Inside a transformer core's windows, the ends of two high-voltage windings face the bare, stepped edges of the yoke, 70 mm away under oil. Cover those edges with an insulating part, at the top and bottom of both windows: 800 a year.

Datum is the window's centre. The legs' faces are 244 apart, and the yoke is 264 deep with a flat middle of 74. Two bands cross it, 88 to each side of the datum. They are 25 wide and 3 thick, lie flat over the middle 74, and then slope away from the window at 22°.

Pressing blocks lie across cover and bands together and need one level surface. At the bottom it is one block, 232 x 60. At the top, two wedges 60 wide stand 120 apart and press over a depth of 60. Each window passes 17 kN.

The cover is an insulating sheet that must also carry load, so I choose pressboard, which does both in oil. At 3 mm it is as thick as the bands, and the blocks find one level.

It measures 239 x 264 mm. That covers the yoke's full depth, with all its steps, and leaves 2.5 mm at each leg so that it drops in between them.

Two openings of 27 x 100 mm, 176 apart, let the bands through with 1 mm on each side.  The sloping band has sunk below the board's underside 45 mm from the middle, and the opening ends at 50.

The wedges press hardest. Beside the openings each still has 44.5 x 60 mm of board, so 17,000 / (2 x 44.5 x 60) = 3.2 MPa, even if the bands carry nothing.

The outline is symmetrical, so one piece fits all four places. A steel-rule die leaves no charred edge, which would conduct.

CAD program (FreeCAD, mm):

```python
"""Yoke shield. Covers the yoke's edges, where the ends of two HV windings face them.

The origin is the middle of the face that lies on the yoke, straight above or below the window's centre; z points into the window."""

import FreeCAD as App
import Part
from FreeCAD import Vector

CORE_STEPS = [(270, 74), (240, 144), (200, 196), (150, 236), (90, 264)]  # strip width, and depth of the stack over that packet
LEG_PITCH = 514
CORE_W, CORE_D = CORE_STEPS[0][0], CORE_STEPS[-1][1]
LINER_T = 3
BAND_PITCH = 176
BAND_WINDOW = (27, 100)
YOKE_SHIELD = (LEG_PITCH - CORE_W - 5, CORE_D)

w, d = YOKE_SHIELD
p = Part.makeBox(w, d, LINER_T, Vector(-w / 2, -d / 2, 0))
corners = [e for e in p.Edges if abs(e.CenterOfMass.z - LINER_T / 2) < 0.01]
p = p.makeFillet(10, corners)

bw, bd = BAND_WINDOW
for x in (-BAND_PITCH / 2, BAND_PITCH / 2):  # the bands lie flush in it
    p = p.cut(Part.makeBox(bw, bd, LINER_T + 2, Vector(x - bw / 2, -bd / 2, -1)))

result = p
Part.show(result)
```
